A pawl turns a small shaft by 16° to close a breaker. This piece on the shaft receives the pawl's push. Positions are (rearward, up) in mm from the shaft's axis, at rest.

- Shaft diameter 9.94 with flats 7.94 apart, above and below.
- The pawl pivots at (11, -17) and is 16 mm long. The inner corner of its nose rests at (14.3, -1.4), and it pushes upward. With the button pressed at 50 N it can bring 2 N m to the shaft.
- The pawl may be lifted outward at any point of the stroke. The shaft then springs back, and the pawl must not catch again until it has returned fully.
- At rest the piece leans rearward on a sheet edge at (-4, 12 to 15).
- A coil spring, 5.8 mm inside, presses it rearward at height 16, its end at 9 mm ahead.
- Axial room is 4.2 mm.
- 20,000 a year.

Tooth, bore with flats, stop and spring seat all lie in one plane, so powder pressing makes the whole outline in one stroke. Sintered steel is hardened for the tooth and ground to 4 mm, which leaves 0.2 mm in the room given.

The tooth's face stands square to the pawl's thrust, so the push neither throws the pawl out nor drags it in. It is 2.3 mm tall and 0.4 mm clear of the nose at rest. At 2 N m the pawl presses with about 130 N, some 14 MPa on the face.

Behind the tooth's tip the rim follows an arc of 16.7 mm radius round the shaft for 22°. That is more than the 16° stroke, so a pawl that has been lifted out rides on the arc until it is fully back.

A finger rises in front of the shaft to height 21. Its rear face is the stop, and a tang 3 mm high enters the spring.

CAD program (FreeCAD, mm):

```python
"""Closing dog. Its tooth stands square to the pawl's thrust; its finger rests on the deck's edge, with a tang for the spring. It is ground to thickness."""

import math

import FreeCAD as App
import Part
from FreeCAD import Vector


def polar(start, length, angle):
    return start + Vector(length * math.cos(math.radians(angle)), length * math.sin(math.radians(angle)), 0)


def heading(start, end):
    return math.degrees(math.atan2(end.y - start.y, end.x - start.x))


PLAY = 0.06  # widens the bore; the shaft is already as much under size
DECK_Z = 260
RELEASE = Vector(44, 248, 0)
JOURNAL_D = 10
PADDLE_Y = 38
PADDLE_T = 2
PADDLE_SPRING_Z = 264
INTERLOCK_T = 4
ROCKER_HUB = 8
ROCKER_FACE = 35
CLOSING_PAWL = Vector(55, 231, 0)
PAWL_REACH = 16
PAWL_BITE = (78, 70)
PAWL_GAP = 0.4
DOG_FLATS = 8
DOG_RIM = 22
DOG_TANG = 3


def touch(point, side):
    """The angle on the hub at which a taut line to the point leaves it; side 1 is anticlockwise of the point, -1 clockwise."""
    return heading(RELEASE, point) + side * math.degrees(math.acos(ROCKER_HUB / RELEASE.distanceToPoint(point)))


def on_hub(angle):
    return polar(RELEASE, ROCKER_HUB, angle)


def arc(radius, start, end):
    """An arc about the shaft's axis, anticlockwise."""
    return Part.makeCircle(radius, RELEASE, Vector(0, 0, 1), start, end)


def hardened_seat(d, flats, height):
    """A hole with two flats, wider by what the quench may move it."""
    d, flats = d + PLAY, flats + PLAY
    return Part.makeCylinder(d / 2, height).common(Part.makeBox(d, flats, height, Vector(-d / 2, -flats / 2, 0)))


stock = 0
thickness = INTERLOCK_T + stock

back = PADDLE_Y + PADDLE_T
root, tip = [polar(CLOSING_PAWL, PAWL_REACH + PAWL_GAP, angle) for angle in PAWL_BITE]
rim_r = RELEASE.distanceToPoint(tip)
rim_start = heading(RELEASE, tip)
rim_end = polar(RELEASE, rim_r, rim_start + DOG_RIM)
tooth = [polar(CLOSING_PAWL, PAWL_REACH - 1.5, PAWL_BITE[0]), root, tip]
finger = [
    Vector(back, DECK_Z - 3, 0),
    Vector(back, PADDLE_SPRING_Z + 5, 0),
    Vector(ROCKER_FACE, PADDLE_SPRING_Z + 5, 0),
    Vector(ROCKER_FACE, PADDLE_SPRING_Z + DOG_TANG / 2, 0),
    Vector(ROCKER_FACE - 2, PADDLE_SPRING_Z + DOG_TANG / 2, 0),
    Vector(ROCKER_FACE - 2, PADDLE_SPRING_Z - DOG_TANG / 2, 0),
    Vector(ROCKER_FACE, PADDLE_SPRING_Z - DOG_TANG / 2, 0),
    Vector(ROCKER_FACE, RELEASE.y + 3, 0),
]

tooth_from, tooth_to = touch(tooth[0], -1), touch(rim_end, 1)
finger_from, finger_to = touch(finger[0], -1), touch(finger[-1], 1)
profile = Part.Wire([
    Part.makePolygon([on_hub(tooth_from)] + tooth),
    arc(rim_r, rim_start, rim_start + DOG_RIM),
    Part.makePolygon([rim_end, on_hub(tooth_to)]),
    arc(ROCKER_HUB, tooth_to, finger_from),
    Part.makePolygon([on_hub(finger_from)] + finger + [on_hub(finger_to)]),
    arc(ROCKER_HUB, finger_to, tooth_from + 360),
])
dog = Part.Face(profile).extrude(Vector(0, 0, thickness))

# sharp corners rounded for the die, but for the working ones
sharp = [corner + Vector(0, 0, thickness / 2) for corner in [tooth[0]] + finger]
dog = dog.makeFillet(0.8, [e for e in dog.Edges if any(e.CenterOfMass.distanceToPoint(at) < 0.1 for at in sharp)])

# the origin is on the shaft's axis
dog = dog.translated(Vector(-RELEASE.x, -RELEASE.y, 0))
dog = dog.cut(hardened_seat(JOURNAL_D, DOG_FLATS, thickness))

result = dog
Part.show(result)
```
